A charging cable, 37 mm thick, leaves each side of our cabinet low down, through a gland in a recessed pocket. Behind the pocket's skin we need a channel that houses the gland and lets the cable run out downward.

Measure inward from the side wall's outer face and up from the ground. The pocket's back is upright, 54 mm in. Above 314 mm a 45° slope leads from it out to the wall at 368.

The gland hangs under a 2 mm plate that closes the channel's top. Its centre is 63.6 in and 337.8 up, and its axis leans outward by 20° on the way down. The plate's outer edge meets the slope 56 mm from the axis. The gland's hexagon is 64 across flats and must be free to turn.

The channel closes the gap between pocket and plate, and faces rain, snow and road salt. We need 1600 a year.

The cable needs a smooth way out and the gland needs room to turn, so the channel is a rolled trough: half round at the back, with two straight flanks, and open to the outside. It is cut by laser from 2 mm DC01 steel, rolled, welded in and powder coated. A trough curved in one direction only needs no press tool.

The gland's hexagon measures 64 / cos 30° = 74 mm over its corners. An inside radius of 39 mm leaves 2 mm at the back and the flanks, so the gland turns freely.

The trough follows the gland's axis. The cable therefore leaves straight, without a bend at the gland, and is led away from the wall. Water runs down and out along the same slope.

Its edges are cut to the pocket's 45° slope and upright back, so that it ends flush with both. Along its deepest line it is 135 mm long and runs out into the pocket's back.

CAD program (CadQuery, mm):

```python
"""Gland scoop. A rolled trough, let into the pocket, in which the charging cable leaves."""

import cadquery as cq

T = 2  # sheet
POCKET_HALF, POCKET_DEPTH, POCKET_TOP = 126, 54, 368
SCOOP_R, SCOOP_TILT, SCOOP_TOP, SCOOP_REACH = 39, 20, 357, 56  # the gland stands this far in from its seat's upper edge

SEAT_EDGE = cq.Plane(
    origin=(0, SCOOP_TOP - POCKET_TOP, SCOOP_TOP), xDir=(1, 0, 0), normal=(0, 0, -1)
).rotated((SCOOP_TILT, 0, 0))  # y inward, z along the cable

pocket = (
    cq.Workplane("YZ", origin=(-POCKET_HALF, 0, 0))
    .polyline([
        (0, POCKET_TOP),
        (-POCKET_DEPTH, POCKET_TOP - POCKET_DEPTH),
        (-POCKET_DEPTH, -POCKET_TOP),
        (POCKET_TOP, 0),
    ])
    .close()
    .extrude(2 * POCKET_HALF)
)

hollow = (
    cq.Workplane(SEAT_EDGE)
    .moveTo(-SCOOP_R, 0)
    .lineTo(-SCOOP_R, SCOOP_REACH)
    .threePointArc((0, SCOOP_REACH + SCOOP_R), (SCOOP_R, SCOOP_REACH))
    .lineTo(SCOOP_R, 0)
    .close()
    .extrude(POCKET_TOP)
    .cut(pocket)
)

walls = hollow.faces("|X or %CYLINDER").vals()
part = cq.Workplane().newObject([wall.thicken(T) for wall in walls]).combine()

result = part
```
